- What it is: the back and half of both sides of a carrier's outer skin. It gets scraped, and hands touch its edges.
- Datum: the carrier's centre at floor level; y points to the rear.
- Chassis to be lapped: 395 mm square, top at 110.
- Inner frames: faces at x ±198, with M4 nuts at y 48, height 161, whose bevelled heads stand 0.3 mm proud.
- Rear brackets: faces at y 198.5, with M4 nuts at x ±114, height 161.
- A top sheet, 400 mm wide, lies on the upper edge at 416.5 and is TIG welded to it. The front half of the skin ends at y -0.2.
- Control panel: face at y 198, with devices at x -66, 0 and 66, height 370, up to 46 mm across. They stay in place when the skin is drawn off backwards.
- A light's lead comes out at x -80, height 133.
- Yearly need: 100.

Skin that gets scraped should be cheap to replace and light to handle. I fold it from one sheet of 1.5 mm 5052-H32, laser cut, with two bends, and powder coat it once the top sheet is welded on.

At 400 mm outside, the walls stand 0.5 mm off the inner frames and, before coating, 0.2 mm off their nuts' heads, so the skin slides on without jamming. The lower edge is at 102 and laps the chassis by 8 mm. The sides end 0.2 mm short of the middle, as the front half does, which leaves a seam of 0.4 mm.

The control devices must pass through as the skin comes off. One window of 192 x 56 mm does it, with 5 mm above and below the largest head. Separate holes would need the skin to line up with each device.

The four fixing holes are 5.5 mm for M4 screws, because a folded shell this size never lands exactly on its nuts. A 6 mm hole passes the light's lead. The cut edges are broken by 0.3 mm for the hands that lift it, all but the upper one, which is welded, and the rims of the five round holes.

The model, in build123d:

```python
"""Rear wall."""

from functools import cache
from build123d import *

X, Y, Z = Vector(1, 0, 0), Vector(0, 1, 0), Vector(0, 0, 1)
SIDES = (-1, 1)
FLOATING = {4: 5.5, 5: 6, 6: 7.2}  # holes for screws of pieces that settle into line before they are tightened
EDGE_BREAK = 0.3
SEAM_GAP = 0.2
HALF, TOP, COVER_FOOT, COVER_T = 200, 418, 102, 1.5
UNDER_TOP = TOP - COVER_T
SIDE_SCREW_Y, END_SCREW_X, COVER_SCREW_Z = 48, 114, 161
BAND_Z = 133
BAND_FEED_X, FEED_HOLE = 80, 6
PANEL_WINDOW = (192, 56)
PANEL_Z = 370


def rods(d, points, way, length, mode=Mode.ADD):
    """Cylinders that start at the points."""
    with Locations(*[Plane(p, z_dir=way) for p in points]):
        Cylinder(d / 2, length, align=(Align.CENTER, Align.CENTER, Align.MIN), mode=mode)


def holes(d, points, way, depth):
    rods(d, points, way, depth, Mode.SUBTRACT)


def rounded(plane, points, w, h, radius, turn=0):
    with BuildSketch(plane) as s:
        with Locations(*points):
            RectangleRounded(w, h, radius, rotation=turn)
    return s.sketch


def folded(plane, points, t, radius=None):
    """Section of sheet bent square, at an inner radius of t unless one is given. The metal lies left of the points' way."""
    path, radius = [Vector(*p) for p in points], radius or t
    ways = [(b - a).normalized() for a, b in zip(path, path[1:])]
    lefts = [Z.cross(w) * t for w in ways]
    other = [path[0] + lefts[0], *(p + a + b for p, a, b in zip(path[1:], lefts, lefts[1:])), path[-1] + lefts[-1]]
    with BuildSketch(plane) as s:
        with BuildLine():
            Polyline(*path, *other[::-1], close=True)
        make_face()
        for k, (a, b) in enumerate(zip(ways, ways[1:]), 1):
            outer, inner = (path[k], other[k]) if a.cross(b).Z > 0 else (other[k], path[k])
            fillet(s.vertices().sort_by_distance(inner)[0], radius)
            fillet(s.vertices().sort_by_distance(outer)[0], radius + t)
    return s.sketch


def cut_edges(part, t, below=TOP):
    """Both edges along the cut faces of sheet, t thick, less those of round holes."""
    across = lambda e: e.geom_type == GeomType.LINE and abs(e.length - t) < 0.001
    faces = [f for f in part.faces() if any(map(across, f.edges()))]
    return [e for f in faces for e in f.edges() if not (across(e) or e.is_closed) and e.center().Z < below - EDGE_BREAK]


def facing_front(y):
    """Sketch plane (x, z) at y; it extrudes toward -y."""
    return Plane.XZ.offset(-y)


@cache
def cover_wall():
    """What both halves share, drawn as the front one."""
    with BuildPart() as p:
        extrude(folded(Plane.XY.offset(COVER_FOOT), [(-HALF, -SEAM_GAP), (-HALF, -HALF), (HALF, -HALF), (HALF, -SEAM_GAP)], COVER_T), UNDER_TOP - COVER_FOOT, dir=Z)
        holes(FLOATING[4], [(s * END_SCREW_X, -HALF, COVER_SCREW_Z) for s in SIDES], Y, COVER_T)
        holes(FLOATING[4], [(HALF, -SIDE_SCREW_Y, COVER_SCREW_Z)], -X, 2 * HALF)
        holes(FEED_HOLE, [(BAND_FEED_X, -HALF, BAND_Z)], Y, COVER_T)
    return p.part


edge = EDGE_BREAK

with BuildPart() as p:
    add(cover_wall(), rotation=(0, 0, 180))
    extrude(rounded(facing_front(HALF), [(0, PANEL_Z)], *PANEL_WINDOW, 6), COVER_T, mode=Mode.SUBTRACT)
    if edge:
        chamfer(cut_edges(p, COVER_T, UNDER_TOP), edge)

result = p.part
```
